The body of a robot's 25 N m joint drive holds the fixed pieces in line and takes 23.4 N m of gear reaction through one 3 x 3 x 14 mm key that reaches 24.8 mm from the axis. Measured back from the link's face, it locates a bearing ring (46 mm across, 2.5 to 7.5), a steel ring gear (46.06 across, to 22.3) with a 0.3 mm washer behind it, two 10 x 19 x 5 rotor bearings (23 to 33) and a 50 mm motor core (27.5 to 41.5) whose 40 mm windings stand 2.5 mm ahead of it. A front ring is held by four M2.5 screws on a 50 mm circle, three M2 screws on a 45 mm circle pull core and rear cover forward, and the links clamp it in 56 mm bores, with a 3 mm pin 39 mm back at any quarter turn; 56,000 a year.

At 56,000 a year this is an A380 die casting, turned where pieces seat. Aluminium also leads the motor's heat to the link.

Bearing and ring gear share one 45.99 mm bore, cut in a single pass, so they line up. The front ends at 2.75 mm, so the bearing stands 0.25 mm proud and the front ring clamps it. A 2.1 mm web parts gears from motor and carries the rotor bearings' seat; behind it a 50 mm bore takes the core in a 3 mm wall.

The keyway ends in a turned groove 3 mm wide, where the slotting tool runs out. Beyond the groove the key bears on 11 x 1.8 mm: 23.4 / 0.023 = 1,017 N, or 51 MPa.

The M2 holes end 0.6 mm under the gear room. They have flat floors, because a drill's point would take half of that. Four pin holes let one housing serve every joint.

The part in build123d (millimetres):

```python
"""Small housing."""

import math
from collections import namedtuple
from functools import cache
from types import SimpleNamespace as Sizes
from build123d import *

PITCH = {2: 0.4, 2.5: 0.45, 3: 0.5, 4: 0.7, 5: 0.8, 6: 1}
TAP_ROOM = {"tap": 3, "flat tap": 2.5}  # pitches of drilled hole beyond the thread
PRESS = 0.02  # a pressed pin's hole is reamed so far under size
BOND = 0.03  # play of a seat that takes retaining compound
EDGE = 0.3  # lead-in chamfer
UP = (0, 0, 1)
DOWN = (0, 0, -1)
Cut = namedtuple("Cut", "kind at way d depth mouth run", defaults=(0, None))


def polar(r, angle, z=0):
    return r * math.cos(math.radians(angle)), r * math.sin(math.radians(angle)), z


def spaced(count, first=0):
    return [first + k * 360 / count for k in range(count)]


def aim(at, way):
    """A place whose Z points along way."""
    return Plane(origin=at, z_dir=way).location


def turned(profile):
    """The solid that an outline of (radius, z) makes about Z."""
    with BuildPart() as part:
        with BuildSketch(Plane.XZ):
            Polygon(*profile, align=None)
        revolve(axis=Axis.Z)
    return part.part


def carve(*solids):
    if solids:
        add(list(solids), mode=Mode.SUBTRACT)


@cache
def hole(kind, d, depth, mouth):
    r, line = d / 2, []
    if kind in ("pocket", "plunge", "bore"):
        line = [(r, 0), (r, depth), (0, depth)]
    elif kind in TAP_ROOM:
        core, end = (d - PITCH[d]) / 2, depth + TAP_ROOM[kind] * PITCH[d]
        line = [(r, 0), (r, depth), (core, depth), (core, end), (0, end + 0.36 * core * (kind == "tap"))]
    else:
        line = [*([(mouth / 2, 0), (r, mouth / 2 - r)] if mouth else [(r, 0)]), (r, depth), (0, depth + 0.36 * r)]
    return turned([(0, 0), *line])


def groove(cut):
    with BuildPart() as part:
        with BuildSketch(Plane(origin=Vector(cut.at) + Vector(cut.run) / 2, x_dir=cut.run, z_dir=cut.way)):
            SlotCenterToCenter(Vector(cut.run).length, cut.d)
        extrude(amount=cut.depth)
    return part.part


def machine(cuts):
    """Takes the listed holes out of the part that is being built."""
    carve(*(groove(cut) if cut.run else aim(cut.at, cut.way) * hole(cut.kind, cut.d, cut.depth, cut.mouth) for cut in cuts))


SOCKET = Sizes(wide=14, long=20, high=5.2, start=3, fixed=9)  # XT30 (2+2)
POWER_SOCKET = Sizes(wide=18, long=17, high=5.2, start=7.5, fixed=8)  # contacts of 3 mm
LARGE = Sizes(name="Large", d=80, length=64, module=0.8, flange=54, face=-3, pilot=20, pilot_high=2, bolt=5, bolt_circle=40,
              bearing=(50, 66, 8), mount=3, mount_circle=73, mount_deep=8, mounts=12, key=4, key_in=31.5, key_long=16, key_land=2.8, key_angles=(135, 315), pin_z=-45, pin_long=6, pin_angles=(180,), neck=-12.3, shoulder=53.5,
              stage2=(-12.5, -22.5), plate=(-22.8, -26.3), stage1=(-26.5, -31), web=(-31.4, -33.7), pin1=(5, 8, 11), thrust_bore=19,
              rotor_bearing=("6801", 12, 21, 5), hub=26, stator=(75, 54), coil=(63, 55), core=(-36.5, -54.5), magnet=47, cup=39, recess=39, track=(42, 47), ring_magnet=14,
              tie=(2.5, 30), tie_grip=5.2, tie_circle=70, board=(-57.6, -58.8), terminals=[(-15.5, 31), (-3.5, 34), (8.5, 33.5)], terminal=2,
              socket=POWER_SOCKET, contacts=[(0, 1.6, 2), (0, -1.6, 2), (-2.4, 0, 0.5), (2.1, 0, 0.5)], amps=(25, 50), spacer=(2.7, 4.8),
              tube=8, cable=5, torque=(2.2, 6.7), stator_grams=300, magnet_grams=65)
SMALL = Sizes(name="Small", d=56, length=52, module=0.7, flange=37.5, face=-2.5, pilot=16, pilot_high=1.5, bolt=3, bolt_circle=27,
              bearing=(35, 46, 5), mount=2.5, mount_circle=50, mount_deep=7, mounts=4, key=3, key_in=21.8, key_long=14, key_land=1, key_angles=(135,), pin_z=-39, pin_long=6, pin_angles=(0, 90, 180, 270), neck=-9, shoulder=37,
              stage2=(-9.2, -15.2), plate=(-15.4, -18), stage1=(-18.2, -22.2), web=(-22.6, -24.7), pin1=(3, 5, 7), thrust_bore=18,
              rotor_bearing=("6800", 10, 19, 5), hub=22.4, stator=(50, 32), coil=(40, 33), core=(-27.5, -41.5), magnet=28, cup=24, recess=22, track=(26, 31), ring_magnet=11,
              tie=(2, 25), tie_grip=3, tie_circle=45, board=(-45.6, -46.8), terminals=[(-12.5, 18.5), (-4.5, 21.5), (3.5, 21.8)], terminal=1.2,
              socket=SOCKET, contacts=[(0, 1.2, 1), (0, -1.2, 1), (-1.6, 0, 0.5), (1.3, 0, 0.5)], amps=(10, 20), spacer=(2.2, 4.5),
              tube=6, cable=3.5, torque=(0.55, 1.7), stator_grams=125, magnet_grams=20)
TIES = spaced(3, 60)
KEY_PLAY = 0.03  # of the parallel keys (DIN 6885 B) in their keyways
MOUNT_PINS, MOUNT_PIN = (15, 165, 195, 345), Sizes(d=4, long=12, z=-9, play=0.03)  # on the mounting circle; they take a knee's torque into the thigh
RUN_OUT = Sizes(wide=3, beyond=0.6)  # the groove in which the housing's keyways end; the land under it centres the thrust washer
BEARING_PRESS, BEARING_PROUD = 0.01, 0.25
GASKET = Sizes(thick=1.5, fitted=1)  # closed-cell foam, between housing and rear cover


def rotor_seat(s):
    """Front and rear of the two rotor bearings."""
    return s.web[0] - 0.4, s.web[0] - 0.4 - 2 * s.rotor_bearing[3]


def gear_seat(s):
    """The housing's bore for the ring gears and the output bearing."""
    return s.bearing[1] - BEARING_PRESS


def seat_front(s):
    """Where housing and output carrier end, under the bearing's face."""
    return s.face - BEARING_PROUD


def housing_rear(s):
    return s.board[1] + GASKET.fitted


def run_out(s):
    """Radius, rear and front of the groove; the keys stand on its rear wall."""
    rear = s.web[0] + s.key_land
    return s.key_in + s.key + RUN_OUT.beyond, rear, rear + RUN_OUT.wide


def housing_profile(s):
    out, gear, stator, seat = s.d / 2, gear_seat(s) / 2, s.stator[0] / 2, (s.rotor_bearing[2] + BOND) / 2
    front, rear, hub, pit, floor, (deep, low, high) = seat_front(s), housing_rear(s), s.hub / 2, s.coil[0] / 2 + 1, rotor_seat(s)[1], run_out(s)
    return [(out - EDGE, front), (out, front - EDGE), (out, rear + EDGE), (out - EDGE, rear), (stator + EDGE, rear), (stator, rear + EDGE), (stator, s.core[0]),
            (pit, s.core[0]), (pit - 0.2, s.web[1]), (hub + 0.4, s.web[1]), (hub, floor - 1), (seat - 1.5, floor - 1), (seat - 1.5, floor), (seat, floor),
            (seat, s.web[0] - EDGE), (seat + EDGE, s.web[0]), (gear, s.web[0]), (gear, low), (deep, low), (deep, high), (gear, high), (gear, front - EDGE), (gear + EDGE, front)]


def housing_cuts(s):
    """The small housing's tie holes end close under the gear room, so their floors are flat."""
    return [*(Cut("tap", polar(s.mount_circle / 2, a, seat_front(s)), DOWN, s.mount, s.mount_deep) for a in spaced(s.mounts)),
            *(Cut("ream", polar(s.mount_circle / 2, a, seat_front(s)), DOWN, MOUNT_PIN.d - PRESS, seat_front(s) - MOUNT_PIN.z) for a in MOUNT_PINS if s is LARGE),
            *(Cut("tap" if s is LARGE else "flat tap", polar(s.tie_circle / 2, a, s.core[0]), UP, s.tie[0], s.tie_grip + 0.3) for a in TIES),
            *(Cut("ream", polar(s.d / 2, a, s.pin_z), polar(-1, a), s.key - PRESS, (s.d - s.stator[0]) / 2 + 1) for a in s.pin_angles)]


def keyways(s):
    """The room of the keys, half in the ring gears and half in the housing."""
    with BuildSketch() as ways:
        for a in s.key_angles:
            with Locations(Rot(0, 0, a) * Pos(s.key_in + s.key / 2, 0)):
                Rectangle(s.key + 2 * KEY_PLAY, s.key + KEY_PLAY)
    return ways.sketch


s = SMALL

with BuildPart() as housing:
    add(turned(housing_profile(s)))
    extrude(Plane.XY.offset(run_out(s)[1]) * keyways(s), amount=-s.web[0], dir=UP, mode=Mode.SUBTRACT)
    machine(housing_cuts(s))

result = housing.part
```
